The upper shell of a small servo covers its gears, holds the shaft's upper bearing and mounts the servo. Sizes in mm; x from the middle toward the lead, z from the servo's underside; axes at y 0.
- Joint z 24 on a body 39.6×19.2 there, whose lip is 38.1×17.2×0.8, cut back at the corners to radius 1.85 round each screw.
- Panel at z 26.9, cut-out 41×20.5; four oval holes 3.9×5.6, long way across, on 48.5×9.5.
- Bearing bush 8×3.2 at x 10.5, foot z 33.65; 82 N sideways. Its shaft is 7 across below the bush and 5.9 from there up; the horn's spline starts at z 38.
- Fixed pins 1.5: x -0.45, tip z 35.8, gear hub's top z 32.53 in a 10.4 dish, its 14.5 wheel to z 33.3; x -9.45, tip z 35.3, gear top z 33.55.
- Largest wheel: 16.4 across at x 10.5, to z 29.8.
- Stop the shaft's lug (2.4 wide, radius 6.8, top z 33.3) at ±95° from +x, against 0.4 N m.
- Four 2 mm tapping screws at (±17.7, ±7.5), tips z 29.4.
- Label 9.2×12.8 on top.
- 200,000 yearly.

A straight-pull ABS moulding can include the flanges, bearing housing, stops and pin sockets, so none of them is a separate part.

The flanges are 2 mm thick, each with a 2.5 mm high gusset between its holes. Inside, the room is 17.3 mm wide at the joint and narrows with 2° of draft, which still leaves the largest wheel 0.25 mm a side, and 0.19 mm at the two screw posts near it.

Six lands grip the bush with 0.045 mm of interference each, and a ledge round the 6.5 mm shaft hole stops it being pulled out. The stop blocks take 0.4 N m / 5.5 mm = 73 N, so each is 2.5 mm thick and runs into the side wall.

Pin sockets are 1.52 mm, a slip fit, so the shell drops on. Screw pilots are 9 mm deep at the lead's end but 6.5 mm at the other, where the sloping corners would leave a deeper hole almost no skin.

The part in CadQuery (millimetres):

```python
"""Top case."""

import math
import cadquery as cq

LENGTH, WIDTH, HEIGHT, CORNER = 40, 19.6, 36.6, 1.2
TOP_SEAM = 24
WALL = 1.1
DRAFT, DEEP_DRAFT, LIP_DRAFT = 1, 0.5, 3
PLAY, GAP, CLEAR = 0.05, 0.1, 0.2  # before the lug at a stop, round the bush between its lands, beyond a pin's tip
CRUSH, CRUSH_RIB = 0.045, 0.7  # how far a crush rib stands into what it grips, and its width
LEAD_IN, ROOT_R = 0.3, 0.3
MERGE = 0.2  # how far a rib runs on into the wall that carries it
TOP_LENGTH, TOP_DRAFT, BEVEL = 40.2, 2, 0.5
SLOPE_X, SLOPE_ANGLE = -13.1, 33  # the two sloping corners
HUMP_X, HUMP_ANGLE, HUMP_WIDTH = -17.9, 57, 15.6  # the raised middle between them
FLANGE_SPAN, FLANGE_WIDTH, FLANGE_Z, FLANGE_T, FLANGE_CORNER = 55, 18.4, 26.9, 2, 1.2
MOUNT_PATTERN, MOUNT_SLOT = (48.5, 9.5), (5.6, 3.9)  # standard-size servo bay
GUSSET_T, GUSSET_H, GUSSET_ROOT, GUSSET_TIP = 1.8, 2.5, 19.7, 27.1
BOSS_SIDE, BOSS_H, BOSS_SLOPE, SHAFT_HOLE = 11, 1.4, 35, 6.5
LABEL_X, RECESS, RECESS_DEPTH = -7.2, (10.4, 14.2), 0.5
CEILING, TOP_ROOM, TOP_POST = 35.1, (38.2, 17.3), 1.8
STOP_Z, STOP_T, STOP_REACH = 30.4, 2.5, 4.2
EDGE_R = 0.3
SCREW_X, SCREW_Y = 17.7, 7.5
SCREW_PILOT = 1.65
PILOT_DEPTHS = (6.5, 9)
STAGE_2_CENTRES, STAGE_4_CENTRES = 9, 10.95


def tan(degrees):
    return math.tan(math.radians(degrees))


OUTPUT_X = 10.5
STOP_ANGLE = 95
CENTRE_X = OUTPUT_X - STAGE_4_CENTRES
END_X = CENTRE_X - STAGE_2_CENTRES
PAD_Z, CENTRE_PAD_Z = 33.65, 32.6  # the top case's thrust faces; the centre pin's boss reaches into the dish of the gear on that pin
PIN_SOCKET = 1.52
PIN_BOSS = 3.7
CENTRE_PIN_Z, CENTRE_PIN_L, END_PIN_Z, END_PIN_L = 19.8, 16, 25.3, 10
LUG_W = 2.4
BUSH_D = 8
BUSH_L = 3.2
SCREW_PLACES = [(sx * SCREW_X, sy * SCREW_Y) for sx in (-1, 1) for sy in (-1, 1)]


def level(z, x=0):
    """A horizontal workplane at height z."""
    return cq.Workplane("XY", origin=(x, 0, z))


def rounded(length, width, r):
    """A rectangle with rounded corners."""
    return cq.Sketch().rect(length, width).vertices().fillet(r).reset()


def post(at, d, z0, z1, draft=DRAFT, foot_r=0.0):
    """A round boss or core pin, d across at z0, that narrows toward z1; its foot may be blended."""
    way = math.copysign(1, z1 - z0)
    blend_z, tip = z0 + way * foot_r, (d / 2 - (abs(z1 - z0) - foot_r) * tan(draft), z1)
    profile = cq.Workplane("XZ").moveTo(0, z0).lineTo(d / 2 + foot_r, z0)
    if foot_r:
        k = foot_r * math.sqrt(0.5)
        profile = profile.threePointArc((d / 2 + foot_r - k, blend_z - way * k), (d / 2, blend_z))
    pin = profile.lineTo(*tip).lineTo(0, z1).close().revolve(360, (0, 0, 0), (0, 1, 0))
    return pin.translate((*at, 0))


def socket(at, d, z0, z1, draft=0):
    """A hole that opens at z0 with a lead-in and ends at z1."""
    depth = z1 - z0
    hole = (
        cq.Workplane("XZ")
        .polyline([(0, z0), (d / 2 + LEAD_IN * tan(30), z0), (d / 2, z0 + math.copysign(LEAD_IN, depth)),
                   (d / 2 - abs(depth) * tan(draft), z1), (0, z1)])
        .close()
        .revolve(360, (0, 0, 0), (0, 1, 0))
    )
    return hole.translate((*at, 0))


def rib(x_range, y_range, z0, z1, draft=DEEP_DRAFT):
    """A rib that grows from z0 and has the given outline at its free edge z1."""
    length, width = (abs(b - a) for a, b in (x_range, y_range))
    more = 2 * abs(z1 - z0) * tan(draft)
    return (
        cq.Workplane("XY", origin=(sum(x_range) / 2, sum(y_range) / 2, z0))
        .rect(length + more, width + more)
        .workplane(offset=z1 - z0)
        .rect(length, width)
        .loft(ruled=True)
    )


def room(size, post_r, z0, z1, draft, end_r):
    """The inside of a case part between its four corner posts; it narrows from z0 to z1, where its edges are rounded."""
    def section(z):
        less = abs(z - z0) * tan(draft)
        r = post_r + less
        a, b = size[0] / 2 - less, size[1] / 2 - less
        u, v = SCREW_X - r, SCREW_Y - r
        mx, my = SCREW_X - r * math.sqrt(0.5), SCREW_Y - r * math.sqrt(0.5)
        return (
            level(z)
            .moveTo(a, -v).lineTo(a, v)
            .lineTo(SCREW_X, v).threePointArc((mx, my), (u, SCREW_Y)).lineTo(u, b)
            .lineTo(-u, b)
            .lineTo(-u, SCREW_Y).threePointArc((-mx, my), (-SCREW_X, v)).lineTo(-a, v)
            .lineTo(-a, -v)
            .lineTo(-SCREW_X, -v).threePointArc((-mx, -my), (-u, -SCREW_Y)).lineTo(-u, -b)
            .lineTo(u, -b)
            .lineTo(u, -SCREW_Y).threePointArc((mx, -my), (SCREW_X, -v))
            .close()
            .val()
        )

    inside = cq.Workplane(obj=cq.Solid.makeLoft([section(z0), section(z1)], True))
    return inside.faces(">Z").edges().fillet(end_r)


def end_slopes(inset=0.0):
    """What the far end of the top loses: a steep chamfer across it, and a long slope at each corner beside the hump."""
    def wedge(x, angle):
        x += inset / math.sin(math.radians(angle))
        points = [(x + 1 / tan(angle), HEIGHT + 1), (-LENGTH / 2 - 1, HEIGHT + 1),
                  (-LENGTH / 2 - 1, HEIGHT - (x + LENGTH / 2 + 1) * tan(angle))]
        return cq.Workplane("XZ").polyline(points).close().extrude(WIDTH, both=True)

    half, depth = HUMP_WIDTH / 2 - inset, HEIGHT - FLANGE_Z
    side = [(half + depth * tan(TOP_DRAFT), HEIGHT - depth), (half, HEIGHT - BEVEL), (half - BEVEL - 2, HEIGHT + 2)]
    hump = (
        cq.Workplane("YZ")
        .polyline(side + [(-y, z) for y, z in reversed(side)])
        .close()
        .extrude(LENGTH, both=True)
    )
    return wedge(SLOPE_X, SLOPE_ANGLE).cut(hump).union(wedge(HUMP_X, HUMP_ANGLE))


def shaft_way():
    return post((OUTPUT_X, 0), SHAFT_HOLE, PAD_Z + BUSH_L, HEIGHT + BOSS_H)


def stop(side):
    """The block between bush housing and side wall that the output gear's lug meets at one end of its travel."""
    face = -LUG_W / 2 - PLAY
    block = rib((face - STOP_T, face), (side * STOP_REACH, side * (TOP_ROOM[1] / 2 + MERGE)), CEILING, STOP_Z)
    return block.rotate((0, 0, 0), (0, 0, 1), side * (STOP_ANGLE - 90)).translate((OUTPUT_X, 0, 0))


def bush_seat():
    """Six lands grip the bush and carry its load."""
    lands = level(PAD_Z).polarArray(BUSH_D / 2, 0, 360, 6).rect(2 * CRUSH_RIB, CRUSH_RIB).extrude(BUSH_L)
    seat = (
        level(PAD_Z)
        .circle(BUSH_D / 2 + GAP)
        .extrude(BUSH_L)
        .cut(lands)
        .union(socket((0, 0), BUSH_D - 2 * CRUSH, PAD_Z, PAD_Z + BUSH_L))
    )
    return seat.translate((OUTPUT_X, 0, 0))


flange_top = FLANGE_Z + FLANGE_T
gear_room = room(TOP_ROOM, TOP_POST, TOP_SEAM, CEILING, TOP_DRAFT, end_r=ROOT_R).cut(end_slopes(WALL))

case = (
    level(TOP_SEAM)
    .placeSketch(rounded(TOP_LENGTH, WIDTH, CORNER))
    .extrude(HEIGHT - TOP_SEAM, taper=TOP_DRAFT)
    .faces(">Z").edges().chamfer(BEVEL)
    .cut(end_slopes())
)

# Flanges with a gusset each; the end walls stand square beneath them
flanges = (
    level(FLANGE_Z)
    .placeSketch(rounded(FLANGE_SPAN, FLANGE_WIDTH, FLANGE_CORNER))
    .extrude(FLANGE_T, taper=DRAFT)
    .faces(">Z").edges().fillet(EDGE_R)
)
end_walls = (
    level(TOP_SEAM)
    .placeSketch(rounded(TOP_LENGTH, WIDTH, CORNER).rect(FLANGE_SPAN, FLANGE_WIDTH, mode="i"))
    .extrude(FLANGE_Z - TOP_SEAM)
)
gussets = (
    cq.Workplane("XZ")
    .polyline([(-GUSSET_TIP, flange_top), (GUSSET_TIP, flange_top), (GUSSET_ROOT, flange_top + GUSSET_H),
               (-GUSSET_ROOT, flange_top + GUSSET_H)])
    .close()
    .extrude(GUSSET_T / 2, both=True)
)
mount_slots = level(FLANGE_Z).rarray(*MOUNT_PATTERN, 2, 2).slot2D(*MOUNT_SLOT, 90).extrude(FLANGE_T)
case = case.union(flanges).union(end_walls).union(gussets).cut(mount_slots)

# Square boss and label recess
boss = level(HEIGHT, OUTPUT_X).rect(BOSS_SIDE, BOSS_SIDE).extrude(BOSS_H, taper=BOSS_SLOPE)
recess = level(HEIGHT, LABEL_X).placeSketch(rounded(*RECESS, EDGE_R)).extrude(-RECESS_DEPTH, taper=LIP_DRAFT)
case = case.union(boss).cut(recess)

case = case.cut(gear_room)

# Bush housing and stops
case = case.union(post((OUTPUT_X, 0), BUSH_D + 2 * (GAP + WALL), CEILING, PAD_Z, foot_r=ROOT_R))
for side in (-1, 1):
    case = case.union(stop(side))
case = case.cut(bush_seat()).cut(shaft_way())

# Pin sockets and screw pilots
for x, pad, pin_top in ((CENTRE_X, CENTRE_PAD_Z, CENTRE_PIN_Z + CENTRE_PIN_L), (END_X, PAD_Z, END_PIN_Z + END_PIN_L)):
    case = case.union(post((x, 0), PIN_BOSS, CEILING, pad, foot_r=ROOT_R))
    case = case.cut(socket((x, 0), PIN_SOCKET, pad, pin_top + CLEAR))
for x, y in SCREW_PLACES:
    case = case.cut(socket((x, y), SCREW_PILOT, TOP_SEAM, TOP_SEAM + PILOT_DEPTHS[x > 0], DEEP_DRAFT))

result = case
```
